A soccer robot's foot tips up and down about this pin, through a steel cross block 20.4 mm long in which the pin is fixed at its middle. Both ends run in lined bushes of 8.03 mm bore and 7.5 mm length, whose outer flanges lie 38 mm apart over the shin; something at each end must keep the cross centred between those flanges with slight play, and the pin must go in from the side once shin and cross are together. Landings and the pull of the ankle's rods add up to about 2 kN across it, on dusty turf, and 400 are needed a year.

Lined bushes want a hard, ground surface, and 8 mm h6 shaft is sold that way. So I saw it to length and grind only the ends, with 0.4 mm chamfers to protect the linings as it slides in.

A head or a circlip groove would need turning through the hard skin. Instead each end gets an M5 thread, 9.5 mm deep in the softer core, for a screw and a wide washer. At 38.4 mm the pin stands 0.2 mm beyond each flange, so the washers clamp on the pin and not on the bushes.

The threads hollow the pin where it leaves the cross. There 1 kN a side over 31 mm² is 33 MPa in shear. With the bush's middle 5 mm away, bending adds about 120 MPa, little for this steel.

The part in FreeCAD (millimetres):

```python
"""Ankle pitch pin."""

import FreeCAD as App
import Part
from FreeCAD import Vector

PITCH = {2: 0.4, 2.5: 0.45, 3: 0.5, 4: 0.7, 5: 0.8, 6: 1.0}
TRUSS = 36
ANKLE_BUSH = (8, 10, 7.5, 15, 1)
ANKLE_PLAY = 0.2
ANKLE_PIN, PIN_CHAMFER = ANKLE_BUSH[0], 0.4  # ground h6 shaft, hardened at its skin


def tapped(m, depth):
    core, floor = (m - PITCH[m]) / 2, depth + 2.5 * PITCH[m]
    tip = 0.36 * core
    thread = Part.makeCylinder(m / 2, depth, Vector(0, 0, -depth))
    drill = Part.makeCylinder(core, floor, Vector(0, 0, -floor))
    point = Part.makeCone(0, core, tip, Vector(0, 0, -floor - tip))
    return thread.multiFuse([drill, point]).removeSplitter()


def top(shape, z):
    return shape.translated(Vector(0, 0, z))


def under(shape, z):
    return shape.rotated(Vector(0, 0, 0), Vector(0, 1, 0), 180).translated(Vector(0, 0, z))


PITCH_PIN = 2 * (TRUSS / 2 + ANKLE_BUSH[4] + ANKLE_PLAY)
length = PITCH_PIN
d = ANKLE_PIN
m = 5
lead = PIN_CHAMFER

bar = Part.makeCylinder(d / 2, length, Vector(0, 0, -length / 2))
bar = bar.makeChamfer(lead, [e for e in bar.Edges if isinstance(e.Curve, Part.Circle)])
hole = tapped(m, 9.5)
bar = bar.cut([top(hole, length / 2), under(hole, -length / 2)])

result = bar
Part.show(result)
```
